Please design the trim for the chest of a toy robot that fires foam discs. It frames the slot they leave by and carries an emblem.

Datum: the middle of the slot's lower edge, on the floor of a recess in the chest. The slot is 36.8 mm wide and 6.8 mm high. Discs of 35 × 5 mm fly through it and must touch nothing.

The recess is 1.5 mm deep. It is 46.4 mm wide at the slot, narrows to 45.6 mm at its top, 37.9 mm up, and is open below. Two 3.1 mm holes pass its 1.8 mm wall, 16 mm each side and 16.6 mm up. The chest face round it ends 4.6 mm below the datum and is about 52 mm wide there.

A child may pull at the trim with 70 N, and the toy may fall 0.9 m. We need 100,000 a year.

The trim has to stay on, leave the slot free and look solid. I mould it in red ABS, so it needs no paint and bonds to an ABS chest.

A plate 45.4 mm wide and 2.5 mm thick lies in the recess with about 0.5 mm each side. Its broad bevel takes 0.75 mm off the edge, but 1.75 mm still stands upright. Above the plate about 9 mm of the recess stays open, so a nail can reach that edge there. The opening repeats the slot's 36.8 × 6.8 mm, so no step stands in the disc's way. Under it a 45 mm sill thickens the narrow strip to 3.1 mm. A 55 mm sill would lap over the chest face, but its ends would stand about 1.4 mm past the sides of that face, where a child can hook a nail behind them and peel the trim off. So the sill keeps within the plate, its lower edge flush with the plate's, and the plate backs all of it.

The emblem stands on a raised shield, 4.7 mm deep. I hollow that from behind to a 2.5 mm front, which limits sink marks. Ring, cross and studs all draw forward.

Two 3 mm pegs, 2.8 mm long, place the panel while the bond sets. About 900 mm² of back face touches the recess, so a straight 70 N pull is only 0.08 MPa. Peeling at an edge is to be tested, at the plate's upper edge and the sill's ends too.

The part in FreeCAD (millimetres):

```python
"""Chest panel, in the robot's frame: z is up and the front faces -Y. The brief's datum lies at (0, -50, 186.4)."""

import math
import FreeCAD as App
import Part
from FreeCAD import Vector

LINE_W, LINE_DEEP = 0.8, 0.4  # panel lines
Y, Z = Vector(0, 1, 0), Vector(0, 0, 1)


def both(points):
    """An outline that is symmetric about u = 0, from its right side going up."""
    return [*points, *((-p[0], *p[1:]) for p in points[::-1] if p[0])]


def inset(points, by):
    """An outline (u, v, corner) with each side moved inward."""
    inward = [Vector(a[1] - b[1], b[0] - a[0], 0).normalize() for a, b in sides_of(points)]
    out = []
    for k, (u, v, r) in enumerate(points):
        m, n = inward[k - 1], inward[k]
        move = (m + n) * (by / (1 + m.dot(n)))
        out.append((u + move.x, v + move.y, max(r - by, 0.5)))
    return out


def outline(points, y):
    """A closed wire through (u, v, corner), across Y. The corner is an arc of that radius."""
    spots, size = [Vector(p[0], y, p[1]) for p in points], [p[2] if len(p) > 2 else 0 for p in points]
    bends, edges = [], []
    for k, c in enumerate(spots):
        if not size[k]:
            bends.append((c, c, None))
            continue
        near = [(spots[j] - c, 0.47 if size[j] else 0.9) for j in (k - 1, (k + 1) % len(spots))]
        angle = near[0][0].getAngle(near[1][0])
        reach = min(size[k] / math.tan(angle / 2), *(d.Length * share for d, share in near))
        a, b = (c + d * (reach / d.Length) for d, _ in near)
        crown = c + ((a + b) * 0.5 - c) * (1 / (1 + math.sin(angle / 2)))
        bends.append((a, b, Part.Arc(a, crown, b).toShape()))
    for (_, b, bend), (a, _, _) in zip(bends, [*bends[1:], bends[0]]):
        edges += [bend, Part.makeLine(b, a)] if bend else [Part.makeLine(b, a)]
    return Part.Wire(edges)


def prism(points, start, end, draft=0, edge=0):
    """An outline drawn along Y from start to end, tapering by the draft, with a round edge at the end."""
    near = outline(points, start)
    if draft:
        far = inset(points, abs(end - start) * math.tan(math.radians(draft)))
        solid = Part.makeLoft([near, outline(far, end)], True, True)
    else:
        solid = Part.Face(near).extrude(Y * (end - start))
    if edge:
        way = math.copysign(1, end - start)
        last = max(solid.Faces, key=lambda f: f.CenterOfMass.y * way)
        solid = solid.makeFillet(edge, last.Edges)
    return solid


def rect(u0, u1, v0, v1, r=0):
    return [(u0, v0, r), (u1, v0, r), (u1, v1, r), (u0, v1, r)]


def block(x0, x1, y0, y1, z0, z1):
    (x0, x1), (y0, y1), (z0, z1) = sorted((x0, x1)), sorted((y0, y1)), sorted((z0, z1))
    return Part.makeBox(x1 - x0, y1 - y0, z1 - z0, Vector(x0, y0, z0))


def rod(at, d, start, end):
    """A round bar or hole along Y."""
    return Part.makeCylinder(d / 2, abs(end - start), Vector(at[0], min(start, end), at[1]), Y)


def button(z, start, end):
    """A tapered round button with a round edge at its front."""
    body = Part.makeCone(1.8, 1.7, start - end, Vector(0, start, z), Y * -1)
    return body.makeFillet(0.6, [e for e in body.Edges if abs(e.CenterOfMass.y - end) < 0.01])


def sides_of(points):
    return list(zip(points, [*points[1:], points[0]]))


def stroke(points, width=LINE_W):
    """The outline of a line of that width through (u, v)."""
    spots, sides = [Vector(p[0], p[1], 0) for p in points], ([], [])
    ways = [(b - a).normalize() for a, b in zip(spots, spots[1:])]
    for k, c in enumerate(spots):
        before, after = ways[max(k - 1, 0)], ways[min(k, len(ways) - 1)]
        across = Z.cross(before + after).normalize()
        across = across * (width / 2 / across.dot(Z.cross(before)))
        for side, spot in zip(sides, (c + across, c - across)):
            side.append((spot.x, spot.y))
    return sides[0] + sides[1][::-1]


CHEST_Y = -51.5
FIELD_DEEP = 1.5
DECK_Z = 187
CHANNEL_H = 6.2
SLOT_HALF = 18.4
SILL_DROP = 0.6
PANEL_PEGS = [(-16, 203), (16, 203)]

back, top = CHEST_Y + FIELD_DEEP, CHEST_Y - 1
crest, emblem, wings = top - 2.2, (0, 210.6), both([(22.7, 182, 1), (22.3, 215, 11)])

panel = prism(wings, back, top + 0.75).fuse(prism(wings, top + 0.75, top, 75)).removeSplitter()  # with a broad bevel
panel = panel.fuse(prism(rect(-22.5, 22.5, 182.05, 185.8, 1.2), CHEST_Y - 0.05, top - 0.6, 3)).removeSplitter()  # sill, just within the plate's edge
panel = panel.fuse(prism(both([(10.5, 194.5, 0.8), (10.5, 223, 10.4)]), back, crest, 3, 0.8)).removeSplitter()
panel = panel.cut(prism(both([(8, 196.5), (8, 220.5, 7.9)]), back + 1, top + 0.3))
panel = panel.cut(prism(rect(-SLOT_HALF, SLOT_HALF, DECK_Z - SILL_DROP, DECK_Z + CHANNEL_H, 1), back + 1, crest))
panel = panel.cut(rod(emblem, 14.6, crest + 0.5, crest - 1).cut(rod(emblem, 11.6, crest + 1, crest - 2)))
for s in (1, -1):
    panel = panel.cut(prism(stroke([(-4.6, emblem[1] - s * 4.6), (4.6, emblem[1] + s * 4.6)], 1), crest + 0.4, crest - 1))
panel = panel.multiFuse([button(z, crest + 0.2, crest - 0.8) for z in (201, 196.8)]).removeSplitter()
for s in (1, -1):
    panel = panel.cut(block(s * 11, s * 23, top + LINE_DEEP, top - 1, 203.2, 204))
for s in (1, -1):
    line = stroke([(s * 8.6, 204), (s * 6.4, 201.5), (s * 6.4, 196.8), (s * 7.8, 195.4)])
    panel = panel.cut(prism(line, crest + LINE_DEEP, crest - 1))
panel = panel.multiFuse([rod(at, 3, back - 0.5, back + 2.8) for at in PANEL_PEGS]).removeSplitter()

result = panel
Part.show(result)
```
